In a four-stage servo gearbox, this wheel takes the drive from a small pinion and passes it to the shaft on which it is pressed.

- Driving pinion: 10 teeth, module 0.3, 20°, shift +0.45, centre distance 8.4 mm. The ratio is 4.6 : 1.
- Own shaft: 14 teeth of module 0.4, shift +0.4, shortened where the wheel sits. Starting from the end where the full teeth stop, the tips are ground to 5.52 mm for 3.1 mm, then turned to 5.4 mm. The seat is 5 mm long.
- Another shaft, 7.6 mm across, passes 11 mm from this one.
- Torque 1.54 N m for a second at a time, in both directions.
- Tooth play may add at most 0.2 deg at this wheel.
- It must run true after heat treatment. 1,200 are needed a year.

The ratio asks for 46 teeth, and a shift of -0.45 keeps the centre distance at 8.4 mm. The tips are then 14.13 mm across and pass the neighbouring shaft with 0.135 mm to spare, so the wheel can't grow.

The tooth force is 1.54 / 0.0069 = 223 N, carried on the full 5 mm of face in hardened 16MnCr5. The teeth are thinned by 0.02 mm, which is 0.17 deg at this radius.

The bore splits centring from driving. A round register of 5.5 mm, ground after hardening, presses on the shaft's ground tips with 0.02 mm of interference and makes the wheel run true. Behind it, a broached spline of 14 gaps takes the shortened teeth and locks the wheel against turning. The spline has play on its flanks, so it doesn't fight the register. Left empty, that play would let the wheel rock by 0.02 / 2.8 rad = 0.41 deg if the press slipped, so the wheel is pressed on with retaining compound, which must fill the spline too. The register opens toward the shaft's full teeth, against which the wheel is pressed.

CAD program (build123d, mm):

```python
"""Third wheel. z = 0 is the face away from the shaft's full teeth; the register opens upward, toward them. In THIRD's heights the wheel stands the other way up."""

from math import acos, cos, degrees, pi, radians, sin, tan
from typing import NamedTuple
from build123d import *

def polar(radius, angle, centre=(0, 0)):
    return centre[0] + radius * cos(radians(angle)), centre[1] + radius * sin(radians(angle))


HALL_Z = -2
LOFT_Z = -1
WELL_Z = -21


class Gear(NamedTuple):
    module: float
    teeth: int
    shift: float
    backlash: float
    pressure: float = 20

    @property
    def tip(self):
        return self.module * (self.teeth + 2 + 2 * self.shift)

    @property
    def root(self):
        return self.module * (self.teeth - 2.5 + 2 * self.shift)


def stage(module, pinion, wheel, shift, backlash):
    return Gear(module, pinion, shift, 0), Gear(module, wheel, -shift, backlash)


def centres(pinion, wheel):
    return pinion.module * (pinion.teeth + wheel.teeth) / 2


PINION_2, WHEEL_3 = stage(0.3, 10, 46, 0.45, 0.02)
PINION_3, OUTPUT_GEAR = stage(0.4, 14, 41, 0.4, 0.02)
OUTPUT_AT = (0, 0)
THIRD_AT = (centres(PINION_3, OUTPUT_GEAR), 0)


class Bearing(NamedTuple):
    code: str
    bore: float
    outside: float
    width: float
    relief: float = 0  # the seat's shoulder bears on the outer ring only
    press: float = 0.008  # the middle of M7 in the case
    closed_end: float = 0
    slip: float = 0.004  # g5 on the shaft, so that the cover lifts off

    @property
    def seat(self):
        return self.outside - self.press

    @property
    def journal(self):
        return self.bore - self.slip


THIRD_BEARING = Bearing("BK0306", 3, 6.5, 6, press=0.02, closed_end=0.8, slip=0)  # a needle cup, R7 in aluminium: 840 N against 460, which no ball bearing of this size bears


class Cluster(NamedTuple):
    """A pinion shaft with its wheel, which sits on a length of shortened pinion teeth: a ground register centres it, a spline drives it."""
    pinion: Gear
    wheel: Gear
    bearing: Bearing
    at: tuple
    bearings_z: tuple  # the faces of its two bearings that look toward the gears
    mouth_z: float  # where the upper seat opens
    teeth_z: tuple
    wheel_z: tuple
    register: tuple  # the wheel's ground bore, and the length of ground tips in it
    spline: tuple  # the tips of the wheel's inner teeth, and of the pinion's that drive them
    collar_d: float
    blend: float = 0  # a cone from journal to collar, where the shaft's ends locate it


THIRD = Cluster(PINION_3, WHEEL_3, THIRD_BEARING, THIRD_AT, (WELL_Z, LOFT_Z), HALL_Z, (-18.3, -9.6), (-9.6, -4.6), (5.5, 3.1), (5, 5.4), 4.3, 1)
SPLINE_PLAY = 0.02
SPLINE_ROOM, REGISTER_RAMP = 0.06, 0.2  # over the splines' tips, on the diameter; the lead-in of a register
STUB_CHAMFER = 0.2


def half_tooth(gear, radius):
    """Half the angle that a tooth spans at a radius, in degrees."""
    pressure, pitch_r = radians(gear.pressure), gear.module * gear.teeth / 2
    thick = gear.module * (pi / 2 + 2 * gear.shift * tan(pressure)) - gear.backlash
    roll = acos(min(1, pitch_r * cos(pressure) / radius))
    return degrees(thick / (2 * pitch_r) + tan(pressure) - pressure - tan(roll) + roll)


def toothed(gear, tip=None):
    """Involute teeth, the first on +x; each flank is an arc through three points of the involute."""
    low, high = gear.root / 2, (tip or gear.tip) / 2
    start = max(low, gear.module * gear.teeth / 2 * cos(radians(gear.pressure)))
    flank = [(r, half_tooth(gear, r)) for r in (start, (start + high) / 2, high)]
    left, right = ([polar(r, side * a) for r, a in flank] for side in (1, -1))
    with BuildSketch() as tooth:
        with BuildLine():
            Polyline(left[0], OUTPUT_AT, right[0])
            ThreePointArc(*right)
            ThreePointArc(right[2], (high, 0), left[2])
            ThreePointArc(*left[::-1])
        make_face()
        Circle(low / 2, mode=Mode.SUBTRACT)
    with BuildSketch() as s:
        Circle(low)
        with PolarLocations(0, gear.teeth):
            add(tooth.sketch)
    return s.sketch


def around(flank, teeth):
    """Corners of a toothed outline, from the (radius, angle) corners of one flank."""
    tooth = [(r, -a) for r, a in flank] + flank[::-1]
    return [polar(r, a + 360 * i / teeth) for i in range(teeth) for r, a in tooth]


def wheel_bore(cluster):
    """Corners of the broached spline that takes the pinion's shortened teeth."""
    low, high, gaps = cluster.spline[0] / 2, (cluster.spline[1] + SPLINE_ROOM) / 2, cluster.pinion._replace(backlash=-SPLINE_PLAY)
    return around([(r, half_tooth(gaps, r)) for r in (low, (low + high) / 2, high)], gaps.teeth)


def wheel_pilot(cluster):
    return cluster.spline[0] - 0.1


def wheel_register(cluster):
    """(diameter, z) corners of a wheel's counterbore, from its upper face down to the spline."""
    d, width, s = cluster.register[0], cluster.wheel_z[1] - cluster.wheel_z[0], STUB_CHAMFER
    floor = width - cluster.register[1] - REGISTER_RAMP
    return [(d + 2 * s, width), (d, width - s), (d, floor), (wheel_pilot(cluster), floor - (d - wheel_pilot(cluster)) / 2)]


def turned(profile):
    """A half section from (diameter, z) corners, to revolve about z."""
    with BuildSketch(Plane.XZ) as s:
        with BuildLine():
            Polyline(*[(d / 2, z) for d, z in profile], close=True)
        make_face()
    return s.sketch


c = THIRD

register = wheel_register(c)
with BuildPart() as p:
    with BuildSketch():
        add(toothed(c.wheel))
        Polygon(*wheel_bore(c), align=None, mode=Mode.SUBTRACT)
    extrude(amount=register[0][1])
    revolve(turned([(0, register[0][1]), *register, (0, register[-1][1])]), Axis.Z, mode=Mode.SUBTRACT)

result = p.part
```
